This is the rear half of a toy robot's round head. Take the head's centre as datum.

The front half meets it on the vertical plane through the centre: a ball of 25.2 radius with an 18 mm collar that ends 24.5 below. A 1.6 mm lamp board lies inside the front half, its rear face 5 ahead of the split, with 2.8 holes 16.5 above and 16 below centre. Behind its holes it must be held against the front half's bosses. Two 2.6 by 10 tapping screws with 4.9 heads go in from the rear.

The collar sits on the body's 2.8 mm neck wall, which has a 12.25 hole. Below the wall goes a rubber ring, 12 by 1.5, that has to be squeezed so the head stays where it is turned. Stops in the body act at 30° each way; their faces lie 7.8 ahead of and behind the neck's axis, 6.4 to 8.8 out to each side. Two 0.9 mm wires pass down the neck. A crest and two ears each bring a 3.6 mm peg, at the top and at the sides. 100,000 a year.

The split runs through neck and peg holes, so each is a half-round notch and the mould opens without slides. ABS, injection moulded with 1.6 mm walls, is chosen for its toughness; that it survives a fall on the head is still to be shown by dropping the whole robot.

Half the neck spigot is moulded on. It is 12 mm across, with a 6 mm bore for the wires. Its flange sits 1.15 mm below the neck wall, which squeezes the 1.5 mm ring by 23% and gives the friction. Tabs on the flange, reaching 11.5 mm from the axis, meet the body's stops.

Two screw posts do a second job. They reach 5 mm past the split and press the lamp board against the front half's bosses, so the same two screws close the head and fix the board. The screw heads sink into 5.4 mm wells and stay below the surface.

CAD program (build123d, mm):

```python
"""Head back. The origin is the head's centre, with Y up and Z to the rear; NECK_Z and HEAD_Z are heights above the floor."""

import math
from build123d import *

WALL = 1.6
DRAFT = 1.0
RIB_DRAFT = 0.6
FAR = 60  # beyond the outside of any shell
NECK_Z, HEAD_Z = 196, 220.5
HEAD_R, COLLAR_D = 25.2, 18
BOSS_D = 5.5
CLEAR_D = 2.8
WELL_D = 5.4
WELL_BOSS_D = 8.2
WELL_FLOOR = 2
REGISTER = 1
HEAD_SCREWS = [(0, 16.5), (0, -16)]
SPIGOT_D = 12
SPIGOT_BORE = 6
FLANGE_D = 16.5
RING_GAP = 1.15
SWIVEL_WALL = 2.8
ARM_FLANGE = 3.4
NECK_FLANGE = 2.4
NECK_WALL = SWIVEL_WALL
TAB_R, TAB_FLANK, TAB_SLOPE = 11.5, 7.8, 30  # the flange's stop tab: its reach, its flanks' distance from the axis, and their angle
EYE_DEPTH = 5


def sin(angle):
    return math.sin(math.radians(angle))


def cos(angle):
    return math.cos(math.radians(angle))


def tan(angle):
    return math.tan(math.radians(angle))


def rect(x0, x1, y0, y1):
    return [(x0, y0), (x1, y0), (x1, y1), (x0, y1)]


def slab(points, z0, z1, draft=0, r=0, grow=0):
    """An outline, with corners of radius r and grown all round, that narrows by its draft from z0 to z1."""
    turn = sum(a[0] * b[1] - a[1] * b[0] for a, b in zip(points, [*points[1:], points[0]]))
    points, way = list(points if turn > 0 else reversed(points)), math.copysign(1, z1 - z0)
    with BuildPart() as part:
        with BuildSketch(Plane.XY.offset(z0 * way)) as sketch:
            Polygon(*points, align=None)
            if grow:
                offset(amount=grow, kind=Kind.INTERSECTION)
            if r:
                fillet(sketch.vertices(), r)
        extrude(amount=abs(z1 - z0), taper=draft)
    return part.part if way > 0 else part.part.mirror(Plane.XY)


def rod(a, b, d, d_end=None):
    """A cylinder or cone from point a to point b."""
    way = Vector(b) - Vector(a)
    plane = Plane(a, x_dir=(0, 0, -1) if abs(way.Z) < 1e-6 else (1, 0, 0), z_dir=way)
    if d_end is None or abs(d_end - d) < 1e-6:
        return Solid.make_cylinder(d / 2, way.length, plane)
    return Solid.make_cone(d / 2, d_end / 2, way.length, plane)


def post(at, z0, z1, d, draft=0):
    """A round post along Z, d across at z0, that widens by its draft toward z1."""
    return rod((*at, z0), (*at, z1), d, d + 2 * abs(z1 - z0) * tan(draft))


def turned(*runs):
    """A body of revolution about X. Each run is a point (x, radius), or a list of three for an arc."""
    with BuildPart() as part:
        with BuildSketch(Plane((0, 0, 0), (1, 0, 0), (0, 1, 0))):
            with BuildLine():
                ends = [(r[0], r[-1]) if isinstance(r, list) else (r, r) for r in runs]
                for run, (_, last), (first, _) in zip(runs, ends, [*ends[1:], ends[0]]):
                    if isinstance(run, list):
                        ThreePointArc(*run)
                    if math.dist(last, first) > 1e-6:
                        Line(last, first)
            make_face()
        revolve(axis=Axis.X)
    return part.part


UPRIGHT = Rot(0, 0, 90)  # lays a turned body's axis along Y
ON_Z = Rot(0, -90, 0)  # lays it along Z
LENGTHWISE = Rot(0, 0, -90)  # turns the spigot, drawn along X, to point down


def below():
    """All on the far side of the parting."""
    return slab(rect(-300, 300, -300, 300), -FAR, 0)


def both_sides(body):
    return [body, body.mirror(Plane.YZ)]


def well_bosses(places, z=0):
    return [post(at, z, FAR, WELL_BOSS_D, RIB_DRAFT) for at in places]


def wells(places, seat=REGISTER + WELL_FLOOR, register=True):
    """A screw's well down to its seat, its hole and, with register, the counterbore for the other half's boss."""
    start = [(seat - 9, 0), (seat - 9, BOSS_D / 2 + 0.1), (REGISTER, BOSS_D / 2 + 0.1), (REGISTER, CLEAR_D / 2)] if register else [(seat - 9, 0), (seat - 9, CLEAR_D / 2)]
    well = turned(*start, (seat, CLEAR_D / 2), (seat, WELL_D / 2), (FAR, WELL_D / 2 + FAR * tan(RIB_DRAFT)), (FAR, 0))
    return [Pos(*at) * ON_Z * well for at in places]


def spigot(wall, flange=ARM_FLANGE, tabs=1):
    """A swivel's spigot along X, from the face of its own link at 0 through a wall, with its flange and, toward Y, its stop tab."""
    at, rim = wall + RING_GAP, TAB_R + 1
    flank = [(y, (TAB_FLANK - y * sin(TAB_SLOPE)) / cos(TAB_SLOPE)) for y in (TAB_R, 5)]
    with BuildPart() as part:
        with BuildSketch(Plane.YZ.offset(-2)):
            Circle(FLANGE_D / 2)
            with PolarLocations(0, tabs):
                Polygon(*flank, *[(y, -z) for y, z in reversed(flank)], align=None)
        extrude(amount=at + flange + 3)
        add(turned((-1, 0), (-1, SPIGOT_D / 2), (at - 0.04, SPIGOT_D / 2), (at + 0.2, rim), (at + flange - 0.4, rim), (at + flange, 0)), mode=Mode.INTERSECT)
    return part.part


def head_body(wall=0.0):
    r, collar, base = HEAD_R - wall, COLLAR_D / 2 - wall, NECK_Z - HEAD_Z + wall
    return UPRIGHT * turned((base, 0), (base + collar * tan(DRAFT), collar), [(-math.sqrt(r * r - collar * collar), collar), (0, r), (r, 0)])


def head_notches():
    return [rod((0, -35, 0), (0, -21, 0), SPIGOT_BORE), rod((0, 22, 0), (0, 28, 0), 3.7), *both_sides(rod((22, 0, 0), (28, 0, 0), 3.7))]


def head_shell(bosses):
    with BuildPart() as room:
        add(head_body(WALL))
        add(bosses, mode=Mode.SUBTRACT)
    with BuildPart() as part:
        add(head_body())
        add(Pos(0, NECK_Z - HEAD_Z) * LENGTHWISE * spigot(NECK_WALL, NECK_FLANGE, 2))
        add(room.part, mode=Mode.SUBTRACT)
        add(below(), mode=Mode.SUBTRACT)
        add(head_notches(), mode=Mode.SUBTRACT)
    return part.part


with BuildPart() as part:
    add(head_shell(well_bosses(HEAD_SCREWS)))
    add([post(at, 0, -EYE_DEPTH, WELL_BOSS_D, -RIB_DRAFT) for at in HEAD_SCREWS])
    add(wells(HEAD_SCREWS, WELL_FLOOR - EYE_DEPTH, False), mode=Mode.SUBTRACT)

result = part.part
```
